An inductive M8 switch reports where a gripper's jaw stands, and needs a target that rides in the jaw. Distances run outward from the gripper's centre line, jaw closed. The jaw is steel, with a channel in its underside from 28 mm to its end at 61.5 mm, 12 mm wide and 6 mm deep, round at the inner end with R4.5 corners, and with an R0.5 root where its walls meet the floor. M3 threads in the channel's floor lie at 38.5 and 45.5 mm. The switch looks squarely at the channel from 58.25 mm, and the jaw moves 13 mm outward. The switch's window in the housing starts at 54 mm, and is the only way to the cam's screw once the jaw is in. The user must be able to set the signal for either end of the stroke. The jaw slides on its underside, so nothing may stand out of the channel. Each gripper has two, one in each jaw, with a place for a switch at both, so 3,000 a year.

To signal either end of a 13 mm stroke, the target must shift by at least that much. A slot with 7 mm of adjustment, used on two threads 7 mm apart, would give 14 mm without a gap.

The user couldn't reach all of it, though. With the jaw open, a screw in the outer thread stands at 58.5 mm, in the window, but one in the inner thread stands at 51.5 mm, 2.5 mm behind the window's edge. On a finished gripper he could set the closed end, but not the open one. So the cam uses the outer thread for both. To signal closed, the screw sits in the tail's slot, with the target at 55 to 61 mm. To signal open, the cam is turned over and the screw goes through a hole in the target, which then lies at 42 to 48 mm, 13 mm further in.

To change from one to the other, the user blocks the jaw open, takes out the switch, and then the screw through the window. He draws the cam out of the channel's open end by its hole, turns it over and slides it back in. One cam is fitted each way at the start, so he can also pick the end by the jaw at which he fits the switch.

The cam is 19 mm long and 11 mm wide. Its outer 6 mm is the target, 5.5 mm high, so it stays 0.5 mm inside the channel. The remaining 13 mm is a tail 2.2 mm thick. A low screw head on the tail ends well below the target, and the switch doesn't take it for one.

The hole's seat, 6 mm wide and 2 mm deep, is in the target's underside. Turned over, it sinks the 1.65 mm head of an ISO 7380 M3 x 6 screw 0.35 mm below the face, so the head serves as part of the target. The screw still has 6 - 3.5 = 2.5 mm of thread in the jaw, five turns. The tail is then level with the target, but with the jaw open it ends at 55 mm, 3.25 mm short of the switch's axis, so it can't signal early. When the cam signals closed, the seat is hidden and the switch sees only the 3.4 mm hole, which takes 9 mm² from a face of 65 mm². That costs a little range, so the switch is set close to the jaw.

The tail's corners are cut back by 3 mm to clear the channel's round end at the innermost setting. At the outermost, the target ends flush with the jaw.

Steel gives an inductive switch its full range, so I mill the cam from flat bar of free-cutting 11SMnPb30, tumble it and blacken it.

The part in build123d (millimetres):

```python
"""Switching cam. Origin: the tail's end, on the face that lies on the jaw to signal closed."""

from build123d import *

ROOT_R = 0.5
CHANNEL = 12
CAM_SETTING = 7
CAM_LENGTH, CAM_WIDTH, CAM_HEIGHT = 19, CHANNEL - 2 * ROOT_R, 5.5
CAM_TAIL, CAM_TARGET, CAM_SLOT = 2.2, 6, 3.4
CAM_TAIL_LENGTH = CAM_LENGTH - CAM_TARGET
CAM_CORNER, CAM_NOSE = 3, 1                         # the tail clears the channel's round end
CAM_HOLE_X, CAM_SEAT, CAM_SEAT_DEPTH = 16.5, 6, 2   # for the screw when the cam is turned over to signal open

along = (Align.MIN, Align.CENTER, Align.MIN)
with BuildPart() as p:
    Box(CAM_LENGTH, CAM_WIDTH, CAM_HEIGHT, align=along)
    chamfer(p.edges().filter_by(Axis.Z).group_by(Axis.X)[0], CAM_CORNER)
    chamfer(p.edges().filter_by(Axis.Z).group_by(Axis.X)[-1], CAM_NOSE)
    with Locations((0, 0, CAM_TAIL)):
        Box(CAM_TAIL_LENGTH, CAM_WIDTH, CAM_HEIGHT, align=along, mode=Mode.SUBTRACT)
    with BuildSketch():
        with Locations((CAM_TAIL_LENGTH / 2, 0)):
            SlotCenterToCenter(CAM_SETTING, CAM_SLOT)
    extrude(amount=CAM_TAIL, mode=Mode.SUBTRACT)
    # a hole through the target, its seat open at the cam's end
    with BuildSketch():
        with Locations((CAM_HOLE_X, 0)):
            Circle(CAM_SLOT / 2)
    extrude(amount=CAM_HEIGHT, mode=Mode.SUBTRACT)
    with BuildSketch():
        with Locations((CAM_HOLE_X + CAM_TARGET / 2, 0)):
            SlotCenterToCenter(CAM_TARGET, CAM_SEAT)
    extrude(amount=CAM_SEAT_DEPTH, mode=Mode.SUBTRACT)

result = p.part
```
